- Goes between a motor and the clear polycarbonate plate that it stands on, in a robot's shooting head.
- Motor: face 60 mm across; pilot 19.05 mm across and 3.5 mm high; M5 threads 9 mm deep.
- Plate: 6.35 mm thick, with a 20 mm hole for the pilot.
- Two M5 x 16 button-head screws, 25.4 mm each side of the axis, come through the plate from the far side. They must not reach the bottom of the threads.
- Load: a belt pulls the motor's shaft sideways with about 105 N at peak; the robot is also rammed. The motor gets warm.
- Four a year.

Without anything between, a 16 mm screw would reach 16 - 6.35 = 9.65 mm into threads that are 9 mm deep, and bottom before it clamps. The spacer has to take up at least 0.65 mm. I make it 3 mm, which leaves 6.65 mm of thread in use, more than the screw's diameter.

It is a ring as wide as the motor's face, 60 mm, so the whole face stays supported against the belt's pull. Aluminium doesn't creep under the screws when the motor gets warm, as a plastic ring might. 6061 sheet is cut by laser and deburred; its faces need no further work.

The bore is 19.3 mm, a close ring round the pilot, which passes through and stands 0.5 mm into the plate's hole. Two 5.5 mm holes let the screws pass.

The part in CadQuery (millimetres):

```python
"""Motor spacer."""

import cadquery as cq

CLEAR = {3: 3.4, 4: 4.5, 5: 5.5, 6: 6.6}
MOTOR_D = 60
MOTOR_BCD = 50.8
MOTOR_PILOT_D = 19.05
MOTOR_HOLES = [(i * MOTOR_BCD / 2, j * MOTOR_BCD / 2) for i, j in ((1, 0), (-1, 0), (0, 1), (0, -1))]
MOTOR_SPACER_T = 3


spacer = (
    cq.Workplane("XY")
    .circle(MOTOR_D / 2)
    .circle((MOTOR_PILOT_D + 0.25) / 2)
    .pushPoints(MOTOR_HOLES[:2])
    .circle(CLEAR[5] / 2)
    .extrude(MOTOR_SPACER_T)
)

result = spacer
```
